One pole's housing in a stacked 63 A, 440 V switch; 200,000 a year, identical, pitch 21.5 mm. Arcs occur inside. No side slides.

Distances are from the shaft axis, depths from the front face.
- **Cam:** 12 mm hub through the front; 23 mm disc from depth 6.8.
- **Four L-shaped terminals,** 15 wide, 2 thick, centred at depth 13.8: bars' outer faces 18.7 above and below, legs' outer faces 16 to each side, ending 3.6 from the horizontal centreline. M5 screws 9.5 up and down, driven from the sides. The two on one side are the supplies', the two on the other the load's.
- **Load link,** 15 x 28, 1.2 thick, upright on the outer faces of the two load legs.
- **Two plungers,** 5 x 19, sliding vertically, out to 28.5. Each carries a contact bridge, 23 across and 14 along the shaft, centred at depth 13.8, with tips 6.8 off centre.
- **Four springs,** 7.2 across, 6.8 off centre, seated 30 out, 14 N each.
- **Side strips,** 6.5 high, inner faces 19.15 out.
- **Housing ahead:** four 2 mm spigots, 1.5 long, at 11.8 across, 15 up and down.
- **Wires,** 5.1 mm, from above and below.

Room: 75 x 75.

With no side slides, every wall runs along the shaft. The deck is a 2.5 mm front wall with everything standing on it, open at the rear, and the next deck or the rear cover closes it. Flame-retardant PA6-GF30 stands near the arcs and holds the terminals stiffly.

The outline is 57 mm wide and 66 high. Terminals slide in from behind: posts fill the inside of their bends, and ribs round the outside hold them against a pull on the wire. The front wall runs out between neighbouring poles as an insulating fin, and its front is hollowed where wires pass.

A 15 mm boss with a 12.2 mm bore carries the cam hub over 6.6 mm, ending 0.2 short of the disc. Plunger guides are 5.4 wide and continue 2 mm into the front of the next deck.

Four spigots at the rear repeat those of the housing. A tongued rib between the two supply terminals lengthens the surface path.

The part in CadQuery (millimetres):

```python
"""Deck."""

import math

import cadquery as cq

DRAFT = 0.5
WALL = 2
PLAY = 0.1
LEAD = 0.4  # lead-in of what is pushed together blind
EDGE = 0.8
BORE = 12.2
BOSS = 15
TIE_X = 22.5
BODY_R = 33
BODY_W = 57
PITCH = 21.5
ARCH_X, FIN_Y, FIN_T, LEDGE_Y, WINDOW_Y, SILL = 14, 26, 5, 4.6, 23.3, 8.3
STRIP = 6.7
MOUTH_X, MOUTH_Y, MOUTH_D = 20, 18, 2.5
GROOVE_W, GROOVE_Y, GROOVE_D = 5.4, 31, 2
FLOOR, RIB, ROOF_Y = 2.5, 1.6, 28.8
SPIGOT_AT, SPIGOT_D, SPIGOT_H, TONGUE = (11.8, 15), 2, 1.5, (6, 1.4)
MID, CAM_Z = 13.8, 6.8  # in a deck: the plane of tips and screws, and the front of the cam, which turns ahead of the screws
TERMINAL_T = 2
TERMINAL_W = 15
TERMINAL_BEND = 1.6
TERMINAL_TOP = 18.7
LEG_X = 14
SCREW_D = 5
SCREW_Y = 9.5
TIP_X = 6.8
PLUNGER_W = 19
SPRING_OD = 7.2
SPRING_SEAT = 30
SEAT = MID - TERMINAL_W / 2
LEG_OUT = LEG_X + TERMINAL_T
COLLAR = SCREW_D + TERMINAL_T
CHANNEL_X = TIE_X - STRIP / 2 - PLAY
SIDES = (1, -1)
SPIGOT_SPOTS = [(i * SPIGOT_AT[0], j * SPIGOT_AT[1]) for i in SIDES for j in SIDES]
TONGUE_AT = (-LEG_OUT + 0.5, 0)


def inset(height, draft):
    return height * math.tan(math.radians(draft))


def block(w, l, height, spots, draft=DRAFT):
    """Blocks on the XY plane, narrowing upward by the draft angle (widening, if that is negative)."""
    s = inset(height, draft)
    return (
        cq.Workplane("XZ")
        .pushPoints([(x, 0, -y) for x, y in spots])
        .wedge(w, height, l, s, s, w - s, l - s, centered=(True, False, True))
    )


def four(x0, x1, y0, y1, height, draft=DRAFT):
    """A drafted block and its mirror images in the other three quadrants, in one piece where they meet."""
    w, x = (x1 - x0, (x0 + x1) / 2) if x0 else (2 * x1, 0)
    l, y = (y1 - y0, (y0 + y1) / 2) if y0 else (2 * y1, 0)
    return block(w, l, height, {(i * x, j * y) for i in SIDES for j in SIDES}, draft)


def disc(r, height, draft=DRAFT):
    return cq.Workplane(obj=cq.Solid.makeCone(r, r - inset(height, draft), height))


def drafted(profile, height, draft=DRAFT):
    """Lofts a profile, given as a function of its inset, along Z."""
    top = profile(inset(height, draft)).moved(cq.Location(cq.Vector(0, 0, height)))
    return cq.Workplane("XY").placeSketch(profile(0), top).loft(ruled=True)


def slab(height):
    return cq.Workplane("XY").box(3 * BODY_R, 3 * BODY_R, height, centered=(True, True, False))


def arch_profile(s):
    return (
        cq.Sketch()
        .circle(BODY_R - s)
        .rect(2 * (ARCH_X - s), 2 * BODY_R + 1, mode="i")
        .vertices()
        .fillet(EDGE - s)
    )


def post_profile(s):
    x0, x1, y0, y1 = wall_x - WALL, LEG_X, SCREW_Y + slot, under
    return (
        cq.Sketch()
        .push([((x0 + x1) / 2, (y0 + y1) / 2)])
        .rect(x1 - x0 - 2 * s, y1 - y0 - 2 * s)
        .reset()
        .vertices(">X and >Y")
        .fillet(TERMINAL_BEND - s)
    )


def bend_profile(s):
    return (
        cq.Sketch()
        .rect(2 * (LEG_OUT + PLAY - s), 2 * (TERMINAL_TOP + PLAY - s))
        .vertices()
        .fillet(TERMINAL_BEND + TERMINAL_T + PLAY - s)
    )


def front_recesses():
    """In the front of a deck and of the cover: guides for the plungers, and sockets for the spigots, of the deck before."""
    depth = SPIGOT_H + PLAY
    sockets = cq.Workplane("XY").pushPoints(SPIGOT_SPOTS).circle(SPIGOT_D / 2 + PLAY).extrude(depth)
    tongue = cq.Workplane("XY").center(*TONGUE_AT).rect(TONGUE[0] + 0.4, TONGUE[1] + 0.4).extrude(depth)
    return four(0, GROOVE_W / 2, BOSS / 2, GROOVE_Y, GROOVE_D, 0).union(sockets).union(tongue)


def wire_mouths(inner=ARCH_X):
    """In the front of each fin: they widen the way down to the terminal of the deck before."""
    return four(inner, MOUTH_X, MOUTH_Y, FIN_Y + 1, MOUTH_D, 3)


wall_x, under, guide = ARCH_X - WALL, TERMINAL_TOP - TERMINAL_T, GROOVE_W / 2 + RIB
slot = COLLAR / 2 + 0.3

# arches, and the fins on both sides of them
fins = disc(BODY_R, FIN_T).intersect(four(0, BODY_W / 2, 0, FIN_Y, FIN_T))
body = drafted(arch_profile, PITCH).union(fins)

# rims of the fins
hollow = (
    disc(BODY_R - WALL, FIN_T, -DRAFT)
    .intersect(four(0, BODY_W / 2 - WALL, 0, FIN_Y - WALL, FIN_T, -DRAFT))
    .cut(four(wall_x, MOUTH_X + WALL, MOUTH_Y - WALL, FIN_Y, FIN_T))
)
body = body.cut(hollow.cut(slab(FLOOR)))

# inside of the arches, with the spring seats
inside = (
    four(0, wall_x, 0, ROOF_Y, PITCH, -DRAFT)
    .union(four(0, TIP_X + SPRING_OD / 2 + PLAY, 0, SPRING_SEAT - 0.1, PITCH, -DRAFT))
    .union(four(0, GROOVE_W / 2, 0, GROOVE_Y, PITCH, -DRAFT))
)
windows = four(0, CHANNEL_X - RIB, 0, WINDOW_Y, PITCH, -DRAFT)
body = body.cut(inside.cut(slab(FLOOR))).cut(windows.cut(slab(FIN_T)))

# side channels
body = body.union(four(CHANNEL_X - RIB, BODY_W / 2, 0, LEDGE_Y, PITCH))
body = body.cut(four(CHANNEL_X, BODY_R, 0, STRIP / 2, PITCH, -DRAFT))

# walls behind the terminals
body = body.union(four(wall_x, LEG_X, 0, SCREW_Y - slot, PITCH))

# barrier and lips of the two supply terminals
body = body.union(block(CHANNEL_X - LEG_OUT - PLAY, 2 * LEDGE_Y, PITCH, [(-(CHANNEL_X + LEG_OUT + PLAY) / 2, 0)]))
body = body.union(block(6, 2.8, PITCH, [(-LEG_OUT, 0)]))

# inside the terminals' bends
posts = drafted(post_profile, PITCH).mirror("YZ", union=True).mirror("XZ", union=True)
body = body.union(posts)

# round the outside of the bends, to hold the terminals against a pull on the wire
holders = (
    four(wall_x, LEG_OUT, TERMINAL_TOP - 1.2, TERMINAL_TOP + RIB, SILL)
    .cut(drafted(bend_profile, SILL, -DRAFT))
    .union(four(wall_x, ARCH_X, TERMINAL_TOP + PLAY, WINDOW_Y + 1, SILL))
)
body = body.union(holders)

for height, ribs in (
        (MID - SPRING_OD / 2 - 0.2, [(GROOVE_W / 2, wall_x - 1, ROOF_Y, SPRING_SEAT + 0.5)]),  # front of the spring seats
        (MID - slot, [(wall_x, LEG_X, 0, SCREW_Y + slot + 1)]),  # between post and wall
        (SEAT, [(GROOVE_W / 2, guide, BOSS / 2, GROOVE_Y), (wall_x, ARCH_X, under - 2, WINDOW_Y),
                (LEG_X - 1, CHANNEL_X - 1, LEDGE_Y - RIB, LEDGE_Y - PLAY)]),  # guides and seats
        (MID - PLUNGER_W / 2 - 0.2, [(0, guide - 0.5, BOSS / 2 - 1, GROOVE_Y + 0.5)])):
    for rib in ribs:
        body = body.union(four(*rib, height))

bearing = CAM_Z - 0.2
body = body.union(cq.Workplane(obj=cq.Solid.makeCone(BOSS / 2, BOSS / 2 - PLAY, bearing)))
body = body.cut(disc(BORE / 2, bearing, -DRAFT))

# spigots and tongue, rooted in the posts and the barrier
spigots = cq.Workplane("XY").pushPoints(SPIGOT_SPOTS).circle(SPIGOT_D / 2).extrude(PITCH + SPIGOT_H)
tongue = cq.Workplane("XY").center(*TONGUE_AT).rect(*TONGUE).extrude(PITCH + SPIGOT_H)
body = body.union(spigots).union(tongue)
body = body.faces(">Z").edges().chamfer(LEAD)

result = body.cut(front_recesses()).cut(wire_mouths())
```
